A 2 tonne beam clamp has two jaws hinged on one load pin. Each jaw is a pair of these plates, hooked over one edge of a beam's lower flange.

Datum: load pin axis; x runs along the jaw, y away from the other jaw.
- Load pin, 25 mm, at (0, 0). The plate swings on it.
- Nut journal, 28.5 mm, swivelling at (110, 11.5).
- Spacer tail, 10 mm, at (195, 19).
- A strip liner lies flush with the throat. Its face runs through (117.1, −26.6), (145, −1.5), (167.3, −10.5) and (150.5, −33.5), with the two inner corners rounded 14 and 8 mm.
- Load: 4.9 kN at the hook and, with the nut's push, 9.0 kN at the pin; 1.25 times that without yielding.
- With the jaw swung out 61°, stay within 210 mm of the centre line through the pin.
- Outdoor use.
- 9,000 a year, plus 3,000 of the same outline with four extra small holes.

At 12,000 of one outline a year, a piercing and blanking die pays, so the plate is flat and every web is thicker than the sheet. The thinnest, between the spacer's hole and the edge, is 6.5 mm. The material is 6 mm S355.

The eye's radius is 23 mm. That leaves 10.3 mm beside the 25.4 mm pin hole, so the nominal stress is 9,000 / (2 × 10.3 × 6) = 73 MPa. The hole's edge peaks well above that and needs the proof test.

The arm widens from the eye into a back of 58 mm radius, because the hook bends the plate at the throat's inner corner. About 50 mm of steel stands straight behind that corner. Swung out 61°, the back reaches 191 mm.

The nut hole is 29 mm, which lets the journal swivel, and 18.6 mm of plate remains between it and the throat. The throat follows the liner's face, and its two outer corners are rounded 3 mm.

The part in CadQuery (millimetres):

```python
"""Side plate."""

from math import asin, cos, degrees, radians, sin
import cadquery as cq

PLATE_T = 6  # hot-rolled strip to EN 10051, within 0.3
EYE_R = 23
BACK_AT, BACK_R = cq.Vector(153, -1), 58
NOSE_ANGLE, NOSE_R = -29, 33
CORNER_R = 3
PIN_HOLE = 25.4
NUT_AT, NUT_HOLE = (110, 11.5), 29
STAY_AT, STAY_HOLE = (195, 19), 10
THROAT_AT = cq.Vector(145, -1.5)
HEEL_ANGLE, HEEL_L, HEEL_R = 222, 37.5, 14
FLOOR_ANGLE, FLOOR_L = -22, 24
SEAT_ANGLE, SEAT_L = 234, 28.5  # the liner runs out onto the hooks' tips, and bears with them across the jaw
SEAT_R = 8  # the tightest bend that the liner's strip takes


def polar(length, angle):
    return cq.Vector(length * cos(radians(angle)), length * sin(radians(angle)))


def nearest(point):
    return cq.selectors.NearestToPointSelector((point.x, point.y, 0))


# Heel, floor and seat, with the legs run on by overrun.
overrun = 10
corner = THROAT_AT + polar(FLOOR_L, FLOOR_ANGLE)
heel = THROAT_AT + polar(HEEL_L + overrun, HEEL_ANGLE)
tip = corner + polar(SEAT_L + overrun, SEAT_ANGLE)

flank = 90 + degrees(asin(BACK_AT.y / BACK_AT.Length) + asin((BACK_R - EYE_R) / BACK_AT.Length))
nose_at = BACK_AT + polar(BACK_R - NOSE_R, NOSE_ANGLE)
eye_start = polar(EYE_R, flank)
nose_end = nose_at + polar(NOSE_R, 180)

base = cq.Workplane("XY", origin=(0, 0, -PLATE_T / 2))

throat = (
    base.polyline([heel, THROAT_AT, corner, tip])
    .close()
    .extrude(PLATE_T)
    .edges("|Z")
    .edges(nearest(THROAT_AT))
    .fillet(HEEL_R)
    .edges("|Z")
    .edges(nearest(corner))
    .fillet(SEAT_R)
)

plate = (
    base.moveTo(eye_start.x, eye_start.y)
    .threePointArc(polar(EYE_R, (flank + 270) / 2), (0, -EYE_R))
    .lineTo(nose_end.x, -EYE_R)
    .lineTo(nose_end.x, nose_end.y)
    .threePointArc(
        nose_at + polar(NOSE_R, (NOSE_ANGLE - 180) / 2),
        nose_at + polar(NOSE_R, NOSE_ANGLE),
    )
    .threePointArc(
        BACK_AT + polar(BACK_R, (NOSE_ANGLE + flank) / 2),
        BACK_AT + polar(BACK_R, flank),
    )
    .close()
    .extrude(PLATE_T)
    .cut(throat)
)

for end in (heel, tip):
    plate = plate.edges("|Z").edges(nearest(end)).fillet(CORNER_R)

for at, d in ((0, 0), PIN_HOLE), (NUT_AT, NUT_HOLE), (STAY_AT, STAY_HOLE):
    plate = plate.cut(base.pushPoints([at]).circle(d / 2).extrude(PLATE_T))

result = plate
```
